Each limb of a robot arm turns on two short pins, put in from outside. Design that pin. Heights count from the outer face of the wall that holds its bearing; minus is inward.

- Bearing: 6800, bore 10 mm, from −1.8 to −6.8 mm; inner ring 12.9 mm outside. Touch no other part of it.
- Limb: ends at −8.2 mm with a recess of 10.1 mm, 1 mm deep, which the pin must use to centre it. A brass M8 insert lies at the bottom, −9.2 mm.
- Screw: M8 countersunk, 90°, head top at +4.8 mm, tightened to 3 N m against the insert.
- A trim ring with a 13.0 mm bore is pressed on; underside at +0.5 mm, straight up to +2.5 mm.
- Load: about 110 N, across or along the pin; at a blocked elbow briefly up to 800 N across.
- It must slide out by hand. 800 a year.

The screw has to clamp something that does not creep, so the pin is a metal sleeve between the screw's head and the insert. I turn it from 6061-T6, 11.4 mm long.

Its journal is 9.98 mm: a slide fit in the bearing, and long enough to enter the limb's recess by 1 mm. A 12.4 mm nose meets the inner ring and stays inside its 12.9 mm edge. The 14.4 mm flange above gives the trim ring its rest, and a 13.05 mm spigot holds it.

The 8.1 mm bore leaves a thin wall, 0.94 mm, so I check the clamping. At 3 N m the screw pulls about 3 / (0.2 × 0.008) = 1.9 kN. The chamfered end has 17.6 mm², which gives 107 MPa, under half of the alloy's yield. The rare 800 N acts 3.9 mm from the limb and bends the sleeve with 800 × 3.9 / 55 = 57 MPa, even without the screw's help.

The model, in CadQuery:

```python
"""Axle bush."""

import cadquery as cq

M8 = 8
M8_HEAD = 15.8
M8_HEAD_HEIGHT = 4.65
SMALL_BORE = 10
SMALL_WIDTH = 5
CAP_HEIGHT = 4.8
CAP_LIFT = 0.5
CAP_BORE = 13
CAP_GRIP = 0.05
SINK = 1.8
LIP = 1.2
SEAT_BOTTOM = SINK + SMALL_WIDTH
WALL = SEAT_BOTTOM + LIP  # cranks, cheeks and plates that hold a 6800
SLIDE = 0.2
BUSH_FIT, BUSH_BORE, BUSH_CHAMFER = 0.02, 8.1, 0.3  # the journal under the bearing's bore
BUSH_NOSE_D, BUSH_FLANGE_D, FLANGE_Z, BUSH_TOP = 12.4, 14.4, -0.3, 2.2  # the nose touches the inner ring only
PILOT = 1
AXLE_BUSH = (-SINK, -WALL - SLIDE - PILOT)
PIVOT_SCREW = 20


def turned(*points):
    """The solid of the profile (radius, z) about z."""
    return cq.Workplane("XZ").polyline(points).close().revolve(360, (0, 0, 0), (0, 1, 0))


def cut_pivot_countersink(body, bore):
    """For the M8 countersunk head, whose top lies flush with the cap."""
    rim, cone = M8_HEAD / 2 + 0.3, CAP_HEIGHT - M8_HEAD_HEIGHT - M8 / 2
    return body.cut(turned((0, CAP_HEIGHT), (rim, CAP_HEIGHT), (rim, cone + rim), (bore / 2, cone + bore / 2), (bore / 2, -PIVOT_SCREW), (0, -PIVOT_SCREW)))


def bush_profile(bore, end, steps):
    """Radius and z of a bush's outside in its seat's frame: the journal in a bearing's bore, the steps up to its flange, and the spigot for the cap."""
    journal, spigot, c = (bore - BUSH_FIT) / 2, (CAP_BORE + CAP_GRIP) / 2, BUSH_CHAMFER
    return [(journal - c, end), (journal, end + c), (journal, steps[0][1]), *steps, (steps[-1][0], CAP_LIFT), (spigot, CAP_LIFT), (spigot, BUSH_TOP - c), (spigot - c / 2, BUSH_TOP)]


def pin_profile(shoulder, end):
    return bush_profile(SMALL_BORE, end, [(BUSH_NOSE_D / 2, shoulder), (BUSH_NOSE_D / 2, FLANGE_Z), (BUSH_FLANGE_D / 2, FLANGE_Z)])


profile = pin_profile(*AXLE_BUSH)

bush = turned((0, profile[0][1]), *profile, (0, BUSH_TOP))
result = cut_pivot_countersink(bush, BUSH_BORE)
```
